Design the driven track wheel of a pool robot, 80,000 a year. Datum: its axis, z = 0 at the gears' inner faces, z outward.

- Bearing: a fixed plastic sleeve, 28 diameter at z 0, narrowing 0.6 degrees a side. Its flange ends at z -0.2; a retainer, 36 across, sits at z 31.8.
- Pinion: 12 teeth, module 1.5, shifted 0.3, axis at 36.45, z 0 to 7.8. The wheel turns at a third of its speed.
- Transfer gear: 18 teeth, axis at 40.5; its collar ends at z 8.2.
- Track: z 9 to 45.5, inner radius 58.2, pitch 7 at radius 60.2. Its teeth, 4 high and 3.2 narrowing to 2, stand in two rows offset by half a pitch, with a 3.5 gap at z 27.25.
- Hub cover: seats at z 43.5; spigot 102.1, bead 103.3 across, 2.5 behind the seat.

Torque 1.45 N m, peak 2.8; knocks of 530 N. Always wet, no grease.

Gear, bearing and track sprocket are one acetal moulding: it runs wet without grease, and no joint has to carry the torque.

A third of the pinion's speed means 36 teeth. At 2.8 N m they carry 2.8 / 0.027 = 104 N. The gear is a ring about 2.7 thick under its roots, with a groove between it and the hub, so that no thick section sinks.

The sprocket has two rows of 54 teeth. Between them a ridge 2.5 wide runs in the track's gap, and the mould parts there. A 3 mm web at z 8.5 clears the transfer gear's collar by 0.3, and six spokes brace hub to rim. Windows lighten the web.

The bore is 28.3 and narrows with the sleeve, so the play is 0.15 a side all along. The hub is 31.5 long, in a room of 32. Six lugs inside the rim hold the cover's bead. Fingers of the mould reach their backs through the web, so they need no slides.

The part in build123d (millimetres):

```python
"""Drive wheel."""

from math import acos, atan2, cos, degrees, pi, radians, sin, tan
from build123d import *

DRAFT = 0.6
Z = Vector(0, 0, 1)
TRACK_Y, TRACK_W = 163.5, 36.5
WHEEL_TEETH = 54
BAND_IN = 58.2
HUB_Y, HUB_L, WEB_Y, WEB_T, RIM_Y = 154.5, 31.5, 163, 3, 198
RIM_BORE, RIM_ROOT, RIDGE_W, SPOKES, COVER_LUG = 51.5, 53.9, 2.5, 6, (8, 2.4)
SLEEVE_D = 28
PLAY = 0.3
MODULE = 1.5
BACKLASH = 0.25
HUB_TEETH = 36


def block(x0, x1, y0, y1, z0, z1):
    return Solid.make_box(abs(x1 - x0), abs(y1 - y0), abs(z1 - z0), Plane((min(x0, x1), min(y0, y1), min(z0, z1))))


def rod(at, way, d, length, draft=0.0):
    """A round that starts at a point and narrows along its way by the draft."""
    plane = Plane(at, z_dir=way)
    return Solid.make_cone(d / 2, d / 2 - length * tan(radians(draft)), length, plane) if draft else Solid.make_cylinder(d / 2, length, plane)


def outline(corners, inset=0.0):
    """A closed wire through corners (u, v) or (u, v, radius), moved inward by inset."""
    points = [Vector(c[0], c[1]) for c in corners]
    sense = 1 if sum(a.cross(b).Z for a, b in zip(points, points[1:] + points[:1])) > 0 else -1
    turns = []
    for k, (p, corner) in enumerate(zip(points, corners)):
        a, b = (p - points[k - 1]).normalized(), (points[(k + 1) % len(points)] - p).normalized()
        p = p + Z.cross(a + b) * (sense * inset / (1 + a.dot(b)))
        bend = atan2(a.cross(b).Z, a.dot(b))
        if len(corner) > 2:
            r = max(corner[2] - inset * (1 if bend * sense > 0 else -1), 0.3)
            run = r * tan(abs(bend) / 2)
            turns.append((p - a * run, p + (b - a).normalized() * (r / cos(bend / 2) - r), p + b * run))
        else:
            turns.append((p,))
    edges = []
    for turn, following in zip(turns, turns[1:] + turns[:1]):
        edges += [Edge.make_three_point_arc(*turn)] if len(turn) > 1 else []
        edges.append(Edge.make_line(turn[-1], following[0]))
    return Wire(edges)


def prism(plane, corners, length, draft=0.0, inset=0.0):
    """An outline drawn out along the plane's normal (against it, if length is negative), narrowing by the draft."""
    start = plane * outline(corners, inset)
    if not draft:
        return Solid.extrude(Face(start), plane.z_dir * length)
    return Solid.make_loft([start, plane.offset(length) * outline(corners, inset + abs(length) * tan(radians(draft)))], ruled=True)


def oblong(u0, u1, v0, v1, r=0):
    return [(u, v, r) if r else (u, v) for u, v in ((u0, v0), (u1, v0), (u1, v1), (u0, v1))]


def level(z):
    return Plane.XY.offset(z)


def flank(y):
    """The plane at y, with x and z as its coordinates; its normal points to -y."""
    return Plane.XZ.offset(-y)


def turned(profile, at=(0, 0, 0)):
    """A profile (r, z) or (r, z, radius) revolved about an upright axis."""
    return Solid.revolve(Face(Plane.XZ * outline(profile)), 360, Axis.Z).moved(Pos(*at))


def polar(r, angle, centre=(0, 0)):
    return centre[0] + r * cos(radians(angle)), centre[1] + r * sin(radians(angle))


def spun(shape, count, start=0):
    return [shape.rotate(Axis.Z, start + 360 * k / count) for k in range(count)]


def gear_outline(teeth, shift=0.0):
    """Involute teeth of 20 degrees, the first along x."""
    pitch = MODULE * teeth / 2
    base, root, tip = pitch * cos(radians(20)), pitch - MODULE * (1.25 - shift), pitch + MODULE * (1 + shift)
    involute = lambda r: tan(acos(base / r)) - acos(base / r)
    half = lambda r: degrees((MODULE * (pi / 2 + 2 * shift * tan(radians(20))) - BACKLASH / 2) / (2 * pitch) + involute(pitch) - involute(max(r, base)))
    edges, radii = [], (root, base, (base + tip) / 2, tip)
    for k in range(teeth):
        rising, falling = ([polar(r, 360 * k / teeth + way * half(r)) for r in radii] for way in (-1, 1))
        edges += [Edge.make_line(*rising[:2]), Edge.make_three_point_arc(*rising[1:]), Edge.make_line(rising[3], falling[3]), Edge.make_three_point_arc(*falling[:0:-1]),
                  Edge.make_line(falling[1], falling[0]), Edge.make_line(falling[0], polar(root, 360 * (k + 1) / teeth - half(root)))]
    return Face(Wire(edges))


def lug_windows(grow=0.0):
    """They run from the web to the back of each lug that holds the cover, so that the lugs draw straight."""
    foot, top = WEB_Y - HUB_Y - 1, RIM_Y - HUB_Y - COVER_LUG[1]
    reach = turned([(0, foot), (RIM_BORE + 0.65 + grow, foot), (RIM_BORE + 0.35 + grow, top + grow), (0, top + grow)])
    return spun(prism(level(top + 1), oblong(RIM_BORE - 4.5, RIM_BORE + 2, -COVER_LUG[0] / 2 - 0.3, COVER_LUG[0] / 2 + 0.3), foot - top - 1, -DRAFT, -grow) & reach, SPOKES, 180 / SPOKES)


hub_gear = True
hub = 0

web, rim, ridge = WEB_Y - HUB_Y, RIM_Y - HUB_Y, TRACK_Y + TRACK_W / 2 - HUB_Y
step, catch = 360 / WHEEL_TEETH, RIM_Y - HUB_Y - COVER_LUG[1]
teeth = [polar(r, step * (k + 0.5) + degrees(w / r)) for k in range(WHEEL_TEETH) for r, w in ((RIM_ROOT, -2), (BAND_IN, -1.6), (BAND_IN, 1.6), (RIM_ROOT, 2))]
bore = (SLEEVE_D + PLAY) / 2
with BuildPart() as part:
    add([prism(level(ridge + RIDGE_W / 2), teeth, rim - ridge - RIDGE_W / 2, DRAFT).rotate(Axis.Z, step / 2), prism(level(ridge - RIDGE_W / 2), teeth, web - ridge + RIDGE_W / 2, DRAFT), rod((0, 0, ridge - RIDGE_W / 2), Z, 2 * BAND_IN + 0.1, RIDGE_W)])
    # The room inside the rim, and the lugs that hold the cover
    add(turned([(0, web + WEB_T), (RIM_BORE - 0.4, web + WEB_T, 1), (RIM_BORE + 0.4, rim), (0, rim)]), mode=Mode.SUBTRACT)
    bead = turned([(RIM_BORE + 1, catch), (RIM_BORE - 0.3, catch), (RIM_BORE - 0.2, rim - 1.2), (RIM_BORE + 0.5, rim - 0.2), (RIM_BORE + 1, rim - 0.2)])
    add(spun(bead & block(0, BAND_IN, -COVER_LUG[0] / 2, COVER_LUG[0] / 2, 0, rim), SPOKES, 180 / SPOKES))
    add(turned([(0, hub), (bore + 2.7, hub), (bore + 2.8, web + 1), (bore + 2.4, hub + HUB_L), (0, hub + HUB_L)]))
    add(spun(prism(flank(1), [(bore + 1, web + 1), (RIM_BORE + 1, web + 1), (RIM_BORE + 1, web + 12), (bore + 1, HUB_L - 4)], 2) & prism(level(web), oblong(0, 60, -1, 1), 30, DRAFT), SPOKES))
    window = [(*polar(r, a), 3) for r, a in ((32, 12), (47.5, 8), (49.5, 30), (47.5, 52), (32, 48))]
    add(spun(prism(level(web - 1), [(*c[:2], 12) if k == 2 else c for k, c in enumerate(window)], WEB_T + 2), SPOKES) + lug_windows(), mode=Mode.SUBTRACT)
    if hub_gear:
        with BuildSketch(level(web - 8)):
            add(gear_outline(HUB_TEETH))
        extrude(amount=8)
        add(turned([(bore + 2.72, 0), (22.4, 0), (22.2, web), (bore + 2.82, web)]), mode=Mode.SUBTRACT)
    add(turned([(0, 0), (bore + 0.5, 0), (bore, 0.5), (bore - HUB_L * tan(radians(DRAFT)), HUB_L), (0, HUB_L)], (0, 0, hub)), mode=Mode.SUBTRACT)

result = part.part
```
